Inside an equipment tower, this deck carries a controller board and the push rail's four mounting bars. In the tower's x and y, in mm, it stands on posts 19 mm square with M6 threads at x 138 and 400, y −324.3 and −52.7; the hood round it leaves x 58.2 to 468.8 and y −331.8 to −45.2, and is screwed to its edges (M4) at x 85 and 190 on the +y side and y −290 and −215 on the −x side. The bars take M8 screws 14 and 34 mm inside the tower's walls (x 472, y −335 and −42), at x 175 and 365 in front, y −120 at the side and x 300 behind. The board's M3 spacers stand at (300, −282), (450, −282), (300, −182) and (450, −152). A casting already stands at y −172 to −100, up to x 269, so the deck slides in from +x. Cables rise near (240, −284) and (370, −124). Someone may lean on the rail with 300 N, 115 mm outside the front wall. Yearly need: 200.

All the fixings lie in one plane, so a flat plate does the job: 5052-H32, 9.53 mm thick, laser cut, with its threads drilled and tapped in a jig.

The rail sets the thickness. A 300 N lean, 118 mm outside the deck's edge, pulls the inner M8 screw, about 31 mm inside that edge, with up to 300 × 118 / 31 = 1,140 N. The plate gives that screw 9.5 mm of thread, more than its diameter, without inserts. The same thickness takes the hood's M4 screws in its edge.

The outline stays 0.2 mm inside the hood. A slot open to the −x side, from y −176 to −96 and up to x 288, lets the deck slide in round the standing casting with 4 mm on each flank. Rounded windows of 100 × 40 and 82 × 55 mm pass the cables. A third window, 185 × 50 mm, lies in front of the slot.

The part in FreeCAD (millimetres):

```python
"""Top deck."""

import math
import FreeCAD as App
import Part
from FreeCAD import Vector

FORMED = 3  # wall of the formed covers
PX, NX, PY, NY, NZ = Vector(1, 0, 0), Vector(-1, 0, 0), Vector(0, 1, 0), Vector(0, -1, 0), Vector(0, 0, -1)


def rounded(*corners):
    """A right-angled polygon of corners (x, y, radius), anticlockwise."""
    arcs = []
    for a, b, c in zip(corners[-1:] + corners[:-1], corners, corners[1:] + corners[:1]):
        corner, r = Vector(b[0], b[1], 0), b[2]
        u = (Vector(a[0], a[1], 0) - corner).normalize()
        v = (Vector(c[0], c[1], 0) - corner).normalize()
        middle = corner + (u + v) * (r * (1 - math.sqrt(0.5)))
        arcs.append((corner + u * r, middle, corner + v * r))
    edges = []
    for arc, after in zip(arcs, arcs[1:] + arcs[:1]):
        edges.append(Part.Arc(*arc).toShape())
        edges.append(Part.LineSegment(arc[2], after[0]).toShape())
    return Part.Face(Part.Wire(edges))


def slab(x0, x1, y0, y1, r):
    return rounded((x0, y0, r), (x1, y0, r), (x1, y1, r), (x0, y1, r))


def level(points, z):
    return [Vector(p[0], p[1], z) for p in points]


def grid(xs, ys):
    return [(x, y) for x in xs for y in ys]


PITCH = {3: 0.5, 4: 0.7, 5: 0.8, 6: 1, 8: 1.25, 10: 1.5, 12: 1.75}
TAP_DRILL = {3: 2.5, 4: 3.3, 5: 4.2, 6: 5, 8: 6.8, 10: 8.5, 12: 10.2}
CLEAR = {3: 3.4, 4: 4.5, 5: 5.5, 6: 6.6, 8: 9, 10: 11, 12: 13.5}


def drilled(points, way, d, depth):
    return [Part.makeCylinder(d / 2, depth, p, way) for p in points]


def pilot_depth(m, depth):
    """How deep the drill's full diameter goes under a tap."""
    return depth + 3 * PITCH[m]


def tapped(points, way, m, depth):
    core, end, point = TAP_DRILL[m], pilot_depth(m, depth), 0.3
    cutters = []
    for p in points:
        thread = Part.makeCylinder(m / 2, depth, p, way)
        pilot = Part.makeCylinder(core / 2, end - depth, p + way * depth, way)
        tip = Part.makeCone(core / 2, 0, point * core, p + way * end, way)
        cutters.append(thread.multiFuse([pilot, tip]).removeSplitter())
    return cutters


SHEET = 1.21
UPPER_BOX = (55, 472, -335, -42)
DECK = 9.53
HOOD_RIM = 1033
RAIL_Z = 1055
STUB_FLAT = 6  # the rail's stubs lie on the top deck, on flats so far under their middle
TOP_Z = RAIL_Z - STUB_FLAT - DECK
POST = 19.05
UPPER_POSTS = grid((138, 400), (UPPER_BOX[2] + SHEET + POST / 2, UPPER_BOX[3] - SHEET - POST / 2))
CABLE_WAY = (190, 300, -304, -264)
BOARD_AT = (375, -217)
BOARD_HOLES = ((-75, -65), (75, -65), (-75, 35), (75, 65))


def around(centre, offsets):
    return [(centre[0] + u, centre[1] + v) for u, v in offsets]


HOOD_SCREW_Z = TOP_Z + DECK / 2
HOOD_LEAN = (HOOD_SCREW_Z - HOOD_RIM) * math.tan(math.radians(1))
RAIL_FIXINGS = [((175, UPPER_BOX[2]), PY), ((365, UPPER_BOX[2]), PY), ((UPPER_BOX[1], -120), NX), ((300, UPPER_BOX[3]), NY)]
HOOD_FIXINGS = [*[((x, UPPER_BOX[3]), NY) for x in (85, 190)], *[((UPPER_BOX[0], y), PX) for y in (-290, -215)]]
TOP_INSET = FORMED + HOOD_LEAN + 0.2
STUB_SCREWS = (14, 34)


def wall_point(fixing, out, z):
    (x, y), way = fixing
    return Vector(x - way.x * out, y - way.y * out, z)


def top_deck_outline():
    x0, x1, y0, y1 = (v + TOP_INSET * s for v, s in zip(UPPER_BOX, (1, -1, 1, -1)))
    return rounded((x0, y0, 19), (x1, y0, 19), (x1, y1, 19), (x0, y1, 19), (x0, -96, 4), (288, -96, 10), (288, -176, 10), (x0, -176, 4))


def top_deck_openings():
    return [slab(CABLE_WAY[0], CABLE_WAY[1] - 10, *CABLE_WAY[2:], 10), slab(85, 270, -246, -196, 12), slab(330, 412, -135, -80, 15)]


TOP_DECK_HOLES = [
    *drilled(level(UPPER_POSTS, DECK), NZ, CLEAR[6], DECK + 1), *tapped(level(around(BOARD_AT, BOARD_HOLES), DECK), NZ, 3, DECK + 2),
    *tapped([wall_point(f, -inside, DECK) for f in RAIL_FIXINGS for inside in STUB_SCREWS], NZ, 8, DECK + 3),
    *[c for f in HOOD_FIXINGS for c in tapped([wall_point(f, -TOP_INSET, DECK / 2)], f[1], 4, 11)],
]

part = top_deck_outline().extrude(Vector(0, 0, DECK))
for opening in top_deck_openings():
    part = part.cut(opening.extrude(Vector(0, 0, DECK)))
part = part.cut(TOP_DECK_HOLES)

result = part.removeSplitter()
Part.show(result)
```
